Each leg of a six-legged toy has an inner frame in two halves, and this is one half, needed 1.2 million times a year. Dimensions are from the knee pin's axis and the leg's mid-plane, with the leg upright. The pin is 2 mm thick and 8 mm long, and carries a link 5 mm wide with a 5.6 mm eye. A 5 mm drive ball sits 3 mm outward and 14.5 mm below; its 2.6 mm neck arrives from the inner side, rising 16.5° away from the ball, and swings up to 12° either way; 7.5 mm from the ball's centre it joins a bar 4 mm wide and 4.8 mm high. The leg must touch the floor 52.5 mm below and 5.4 mm inward of the knee, and it leans by 7° to 27°, foot outward, as it walks. The outer shell leaves 5.35 mm beside the mid-plane. It seats 1 mm outward of the knee, with 2.86 mm holes, 2.9 mm deep, 2.9 mm off the mid-plane and 23 and 37.5 mm down. The floor pushes up with about 37 N when the toy is pressed.

Splitting the frame on the leg's mid-plane lets the two halves close round ball and pin, so neither needs a snap fit. This half is a 5.3 mm deep ABS tray with 1.3 mm edges and a 1.5 mm side wall.

A 7.6 mm boss holds half of a 5.2 mm spherical socket, 0.1 mm clear of the ball all round. A cone of 21° half angle, aimed along the neck, opens it for the 12° swing. The knee pin lies in a blind 2.06 mm hole, so the closed halves trap it; a small boss there guides the link with 0.15 mm of play. The back edge is open where link and neck come in.

The lower end is a toe of 5.5 mm radius, round so that it rolls as the leg leans. Two 2.8 mm pegs enter the shell's holes and are solvent-glued. One screw between ball and toe closes the frame; this half takes its head in a 4.6 mm well.

The part in CadQuery (millimetres):

```python
"""Carrier cover. x runs outward and z up; the knee pin's axis is at KNEE, the leg's mid-plane is y = 0, and the cover lies on its -y side."""

import math
import cadquery as cq

THIN = 1.3  # wall of small and hidden mouldings
DRAFT = 1
RIB_DRAFT = 0.6
SHUT_OFF = 3.5  # lean of faces along which a mould's halves shut on each other
THIN_CORNER_R = THIN / 2
CLEAR, WELL = 2.4, 4.6  # holes for a screw's shank and head
WELL_BOSS = 6.8
SEAT = 2.2  # plastic under a screw's head at a seam
SPIGOT, SPIGOT_H = 3.5, 0.7  # each post locates in the boss that faces it
PIN = 2
LEAD_IN = 0.3


def sin(angle):
    return math.sin(math.radians(angle))


def cos(angle):
    return math.cos(math.radians(angle))


def tan(angle):
    return math.tan(math.radians(angle))


LINK_EYE = 5.6
LINK_W = 5
BALL_D = 5
KNEE, ANKLE, TOE, TOE_R = (12, -3.5), (15, -18), (6.6, -50.5), 5.5  # x, z; ANKLE is the centre of the drive ball
CARRIER_W, CARRIER_FRONT, CARRIER_SCREW, KNEE_PIN_L = 5.3, 13, (7.5, -34), 8
PEG_D, PEG_Y, PEG_Z, PEG_L = 2.8, 2.9, (-26.5, -41), 2.7


def post(at, depth, length, d, draft=RIB_DRAFT):
    """A round peg or hole at x, z that is d across where it starts, depth from the seam, and narrows toward the wall (widens, if the draft is negative)."""
    start, way = cq.Vector(at[0], -depth, at[1]), cq.Vector(0, -1, 0)
    if draft:
        return cq.Solid.makeCone(d / 2, d / 2 - length * tan(draft), length, start, way)
    return cq.Solid.makeCylinder(d / 2, length, start, way)


def peg(at, length, d):
    """A straight pin along x with a lead-in at its tip."""
    return cq.Workplane("YZ", origin=at).circle(d / 2).extrude(length).faces(">X").chamfer(LEAD_IN)


def prism(wire, depth, draft):
    """The x, z outline drawn from the seam toward the wall, narrowing by the draft."""
    end = wire.offset2D(-depth * tan(draft), "intersection")[0].moved(cq.Location((0, 0, depth)))
    solid = cq.Solid.makeLoft([wire, end])
    return cq.Workplane(obj=solid.moved(cq.Plane.named("XZ").location))


def toe_point(corner, side):
    """Where the straight edge that comes down from the corner runs into the round toe."""
    arm = cq.Vector(side * (TOE_R - 0.05), 0)
    way = (cq.Vector(*corner) - cq.Vector(*TOE) - arm).normalized()
    along = arm.dot(way)
    return cq.Vector(*TOE) + arm + way * (math.sqrt(along**2 + TOE_R**2 - arm.Length**2) - along)


def carrier_outline(inset):
    # x, z; a third number rounds that corner
    corners = [(2, -22, 3), (KNEE[0] - 4, 0, 3), (KNEE[0] + 3.4, 0, 3.3), (ANKLE[0] + 4, ANKLE[1] + 4, 3), (ANKLE[0] + 4, ANKLE[1] - 4, 3)]
    corners += [(CARRIER_FRONT, ANKLE[1] - 5.2), (CARRIER_FRONT, -44)]
    back, front = toe_point(corners[0][:2], -1), toe_point(corners[-1][:2], 1)
    sides = cq.Wire.makePolygon([back, *[cq.Vector(*c[:2]) for c in corners], front])
    toe = cq.Edge.makeThreePointArc(front, cq.Vector(TOE[0], TOE[1] - TOE_R), back)
    face = cq.Face.makeFromWires(cq.Wire.assembleEdges([*sides.Edges(), toe]))
    for corner in corners:
        if len(corner) > 2:
            at = cq.Vector(*corner[:2])
            face = face.fillet2D(corner[2], [min(face.Vertices(), key=lambda v: (v.Center() - at).Length)])
    wire = face.outerWire()
    return wire.offset2D(-inset, "intersection")[0] if inset else wire


def carrier_mouth():
    """The edge is open round the knee and down the back, where the link and the drive ball's neck and bar come in."""
    corners = [(0, 1), (KNEE[0] + 6, 1), (KNEE[0] + 6, KNEE[1] - 3.8), (KNEE[0], KNEE[1] - 5), (KNEE[0], ANKLE[1] - 3.6), (0, ANKLE[1] - 3.6)]
    wire = cq.Wire.makePolygon([cq.Vector(*c) for c in corners], close=True)
    return prism(wire.offset2D(0.15, "intersection")[0], CARRIER_W - 1.5, SHUT_OFF)


ball = cq.Vector(ANKLE[0], 0, ANKLE[1])
pocket = prism(carrier_outline(THIN), CARRIER_W - 1.5, DRAFT).faces("<Y").edges().fillet(THIN_CORNER_R)

carrier = (
    prism(carrier_outline(0), CARRIER_W, DRAFT)
    .cut(pocket)
    .cut(carrier_mouth())
    .union(post(ANKLE, 0, CARRIER_W - 1, BALL_D + 2.6, -DRAFT))
    .union(post(KNEE, LINK_W / 2 + 0.15, 1.5, LINK_EYE, 0))
    .union(post(CARRIER_SCREW, 0, CARRIER_W - 1, WELL_BOSS, -RIB_DRAFT))
)
for z in PEG_Z:
    carrier = carrier.union(peg((CARRIER_FRONT - 0.5, -PEG_Y, z), PEG_L + 0.5, PEG_D))

carrier = (
    carrier.cut(cq.Workplane("XZ", origin=ball.toTuple()).sphere(BALL_D / 2 + 0.1))
    .cut(cq.Solid.makeCone(1.55, 3.3, 4.5, ball, cq.Vector(-cos(16.5), 0, sin(16.5))))  # mouth of the socket
    .cut(post(KNEE, 0, KNEE_PIN_L / 2 + 0.1, PIN + 0.06, 0))
    .cut(post(CARRIER_SCREW, SEAT, 8, WELL, -RIB_DRAFT))
    .cut(post(CARRIER_SCREW, -1, SEAT + 2, CLEAR, 0))
    .cut(post(CARRIER_SCREW, -1, SPIGOT_H + 1.1, SPIGOT + 0.2, 0))
)

result = carrier
```
